Design the post that joins a toy cat's head to its chest. The child turns the head 45° each way by hand, and it should stay where it's put.

Take z up the neck's axis and y toward the tail. The post stands on a flat seat at z = −15, in a pocket 23.7 wide that ends in a half round at y = 21.4; stay behind y = −14. Two 2.3 screws come up through the seat at (±5, 12.5) and reach 6 mm in.

The head's two halves close round the post with an 18.5 bore from the chin's underside at z = 0 to 6.5. In it, a bearing plate lies from z = 4.35 to 6.5; a 16 × 1.5 O-ring is available for friction. Above it, two stops in the head, 7.4 to 9.8 from the middle, have faces 2.5 off a line through the axis at 45°. A plug of 9.6 × 3 must pass down the middle. The 540 g toy may hang from its head. 100,000 a year.

The head closes from front and back, so the post can be one piece with a flange that the head can't pull over. I mould it in ABS. Two slides form the outside below the flange, because the ring's groove can't be drawn along the axis.

The journal is 18.2 in the head's 18.5 bore. The O-ring sits in a groove with a 16 floor, so it stands 19 across and is squeezed 0.25 all round; that gives the friction. A 22 flange lies 0.3 above the bearing plate and carries the hanging toy's 5.3 N. A bar on it, 30 long and 5 wide, meets the head's stops at 45°, before the wires twist further.

The bore is 12 at the top and widens downward. It passes the plug, about 10 across its corners, and leaves 1.9 of wall under the groove. The oblong foot is hollow with 1.6 walls, and two 4.8 bosses take the screws.

The model, in build123d:

```python
"""Neck post."""

import math
from build123d import *

LEG_WALL = 1.6
DRAFT, RIB_DRAFT = 1.0, 0.6
PILOT = 1.8
BOSS = 4.8
PILOT_DEEP = 7.5
NECK_WIDE, NECK_FROM, NECK_TO, NECK_FLOOR, NECK_AXIS, HEAD_RISE = 22.8, -18.5, 15, 24, -6, 39
NECK_SCREWS = ((5, 6.5), (-5, 6.5))
NECK_JOURNAL, NECK_BORE, NECK_FLANGE, NECK_LUG = 18.2, 12, 22, (15, 2.5)
NECK_PLATE, NECK_RING = (4.2, 6.6), (16, 1.5)  # bearing plate in the head, and its O-ring
FAR = 50  # beyond any wall


def stud(at, d, tip, root, draft=DRAFT):
    """A round boss or hole: d at z = tip, growing by the draft toward z = root."""
    plane, long = Plane((*at, tip), x_dir=(1, 0, 0), z_dir=(0, 0, root - tip)), abs(root - tip)
    return Solid.make_cone(d / 2, d / 2 + long * math.tan(math.radians(draft)), long, plane) if draft else Solid.make_cylinder(d / 2, long, plane)


def hole(at, d, start, end):
    return stud(at, d, start, end, 0)


def rib(xs, ys, tip, root, draft=RIB_DRAFT):
    """A rib or pocket between two x and two y at z = tip, growing by the draft toward z = root."""
    (x0, x1), (y0, y1), grow = sorted(xs), sorted(ys), abs(root - tip) * math.tan(math.radians(draft))
    plane = Plane(((x0 + x1) / 2, (y0 + y1) / 2, tip), x_dir=(1, 0, 0), z_dir=(0, 0, root - tip))
    return Solid.extrude_taper(Face.make_rect(x1 - x0, y1 - y0, plane), (0, 0, root - tip), -draft) if grow else Solid.make_box(x1 - x0, y1 - y0, abs(root - tip), Plane((x0, y0, min(tip, root))))


def block(xs, ys, zs):
    return rib(xs, ys, *zs, 0)


def rounded(at, size, radius, tip, root, draft=DRAFT):
    """A rounded rectangle or slot at z = tip, growing by the draft toward z = root."""
    with BuildPart() as shape:
        with BuildSketch(Plane((*at, tip), x_dir=(1, 0, 0), z_dir=(0, 0, root - tip))):
            RectangleRounded(*size, min(radius, min(size) / 2 - 0.2))
        extrude(amount=abs(root - tip), taper=-draft)
    return shape.part.solid()


def cut(*shapes):
    add(shapes, mode=Mode.SUBTRACT)


def pilots(places, mouth=0, way=1, deep=PILOT_DEEP, d=PILOT):
    return [stud(at, d, mouth - way * 0.1, mouth + way * deep, -RIB_DRAFT) for at in places]


def neck_base(inset, tip, root):
    """The post's oblong foot, about the neck's axis."""
    return rounded((0, (NECK_FROM + NECK_TO) / 2 - NECK_AXIS), (NECK_WIDE - 2 * inset, NECK_TO - NECK_FROM - 2 * inset), FAR, tip, root, RIB_DRAFT)


NECK_DECK, NECK_FOOT = -0.4, NECK_FLOOR - HEAD_RISE
NECK_TOP = NECK_PLATE[1] + 0.2 + LEG_WALL

screws, flange = [(x, y - NECK_AXIS) for x, y in NECK_SCREWS], NECK_TOP - LEG_WALL
with BuildPart() as post:
    add(neck_base(0.15, NECK_DECK, NECK_FOOT))
    cut(neck_base(0.15 + LEG_WALL, NECK_DECK - LEG_WALL, NECK_FOOT - 1))
    add([stud(at, BOSS, NECK_FOOT, NECK_DECK - 0.5, RIB_DRAFT) for at in screws])
    add([hole((0, 0), NECK_JOURNAL, NECK_DECK - 0.5, flange), hole((0, 0), NECK_FLANGE, flange, NECK_TOP)])
    add(block((-NECK_LUG[0], NECK_LUG[0]), (-NECK_LUG[1], NECK_LUG[1]), (flange, NECK_TOP)))
    with Locations((0, 0, sum(NECK_PLATE) / 2)):  # groove of the friction ring
        add(hole((0, 0), NECK_FLANGE, -0.95, 0.95) - hole((0, 0), NECK_RING[0], -1, 1), mode=Mode.SUBTRACT)
    cut(stud((0, 0), NECK_BORE, NECK_TOP + 0.1, NECK_DECK - LEG_WALL - 0.1), *pilots(screws, NECK_FOOT, deep=12))

result = post.part
```
